A climbing robot drags 80 kg of hoses, and this lug takes their pull: 785 N from any side, 60 mm above its seat. We build 60 a year.

Zero: the two gearboxes' rear face, middle plane, axle height; x runs aft. The gearboxes have M8 threads at y ±28.5, z -42 and +13. The seat for an M12 hoist ring lies at x 36, z 148, in a 34 mm square opening of the cover.

Between them, a 35 mm actuator tube crosses x 0 at z 34.5 and falls 17 degrees toward the rear. As it raises the robot's jet head, it swings up to z 36.1 there, at 18 degrees. Two motor bells run aft at y ±52, z 70, 66 mm wide up to x 31, then 80. Cable plugs and their sockets, up to 29 mm across, run aft at y ±27, z 126. A box stands on the gearboxes from z 98, up to x 0; from z 150 its lid overhangs to x 16. Wet surroundings.

The pull has to get from a seat above the cover to gearboxes below, past a tube, two bells and a row of plugs. Two legs, 28 mm thick, straddle the tube with a 38 mm window, and tie both gearboxes together through four M8 screws. Round cut-outs clear the bells by 0.7 mm. The window's top lies at z 56: with the jet head fully raised, the tube reaches 36.1 + 18.4 = 54.5 mm. A window that ended there would rub; this one leaves 1.5 mm.

Above them the stem may be only 22 mm wide, to pass between the plugs. At z 100, 785 N on a lever of 108 mm is 85 N m; on 26 x 22 mm that gives 40 MPa from straight sideways and 53 from the worst slant, which 6061-T6 carries easily. From there the stem is cranked back, so its head stands 5 mm behind the box's lid.

The head is 30 mm square, for a full seat under the ring, and is tapped M12, 22 mm deep. At 60 a year it is milled from plate, first from the rear and then from the front; the M12 thread takes a third clamping, from above.

The part in build123d (millimetres):

```python
"""Hose lug. Its legs straddle the actuator and tie the two gear housings; its stem rises between the motor bells and is cranked back, clear of the box's lid.

Drawn with x 0 at the axle and z 0 on the ground: the gearboxes' rear face is at x 68, and axle height at z 150."""

from build123d import *

SIDES = (-1, 1)
UP = (0, 0, 1)
AFT = (1, 0, 0)
PITCH = {3: 0.5, 4: 0.7, 5: 0.8, 6: 1, 8: 1.25, 10: 1.5, 12: 1.75}
CLEAR = {3: 3.4, 4: 4.5, 5: 5.5, 6: 6.6, 8: 9, 10: 11}
TYRE_D = 300
AXLE_Z = TYRE_D / 2
MODULE = 2.5
TEETH = 45
WORM_PITCH_D = 27.5
CENTRES = (MODULE * TEETH + WORM_PITCH_D) / 2
WORM_Y = 52
WORM_Z = AXLE_Z + CENTRES
CASE_HALF = 68
CASE_TOP = 98
RELIEF_Z = 19
DECK_Z = AXLE_Z + CASE_TOP
BELL_WAIST = 66
LUG_X = 104
LUG_TOP = 298
LUG_THREAD = 12
LUG_HEAD = 30
LUG_HEAD_LOW = 293
LUG_STEM = 22
LUG_CRANK = (250, 275)
LUG_T, LUG_LOW, LUG_HALF, LUG_WINDOW, LUG_SCREW_Y, LUG_SCREWS_Z = 28, 97, 38, (112, 206), 28.5, (108, 163)  # the window ends 1.5 above the actuator's tube when the head is fully raised
LUG_SCREWS = [(CASE_HALF + LUG_T, s * LUG_SCREW_Y, z) for s in SIDES for z in LUG_SCREWS_Z]


def at(point, way=UP):
    return Plane(origin=point, z_dir=way).location


def block(x0, x1, y0, y1, z0, z1, mode=Mode.ADD):
    with Locations((min(x0, x1), min(y0, y1), min(z0, z1))):
        Box(abs(x1 - x0), abs(y1 - y0), abs(z1 - z0), align=Align.MIN, mode=mode)


def drill(places, way, d, depth):
    """Holes from these places on a face that looks this way."""
    with Locations(*[at(p, way) for p in places]):
        Cylinder(d / 2, depth, align=(Align.CENTER, Align.CENTER, Align.MAX), mode=Mode.SUBTRACT)


def tap(places, way, m, depth):
    """Blind threads, with the core hole three pitches deeper."""
    drill(places, way, m, depth)
    drill(places, way, round(m - PITCH[m] + 0.01, 1), depth + 3 * PITCH[m])


back, head_front, head_rear, room = CASE_HALF + LUG_T, LUG_X - LUG_HEAD / 2, LUG_X + LUG_HEAD / 2, BELL_WAIST / 2 + 0.7
crank_low, crank_top = LUG_CRANK
with BuildPart() as lug:
    with BuildSketch(Plane.YZ.offset(CASE_HALF)) as front:
        half = [(LUG_HALF, LUG_LOW), (LUG_HALF, WORM_Z - 1), (WORM_Y - room, WORM_Z), (LUG_STEM / 2, crank_low), (LUG_STEM / 2, LUG_HEAD_LOW - 6), (LUG_HEAD / 2, LUG_HEAD_LOW), (LUG_HEAD / 2, LUG_TOP)]
        Polygon(*half, *[(-y, z) for y, z in half[::-1]], align=None)
        fillet([v for v in front.vertices() if abs(v.X) == LUG_STEM / 2], 9)
        with Locations(*[(s * WORM_Y, WORM_Z) for s in SIDES]):
            Circle(room, mode=Mode.SUBTRACT)
        with Locations((0, sum(LUG_WINDOW) / 2)):
            SlotOverall(LUG_WINDOW[1] - LUG_WINDOW[0], 2 * RELIEF_Z, rotation=90, mode=Mode.SUBTRACT)
    extrude(amount=head_rear - CASE_HALF)
    for x0, x1, z0, z1 in ((back, head_rear, LUG_LOW, crank_low), (CASE_HALF, CASE_HALF + 2, DECK_Z - 2, crank_top), (CASE_HALF, head_front, crank_top, LUG_TOP)):
        block(x0, x1, -LUG_HALF, LUG_HALF, z0, z1, Mode.SUBTRACT)
    tap([(LUG_X, 0, LUG_TOP)], UP, LUG_THREAD, 22)
    drill(LUG_SCREWS, AFT, CLEAR[8], LUG_T)

result = lug.part
```
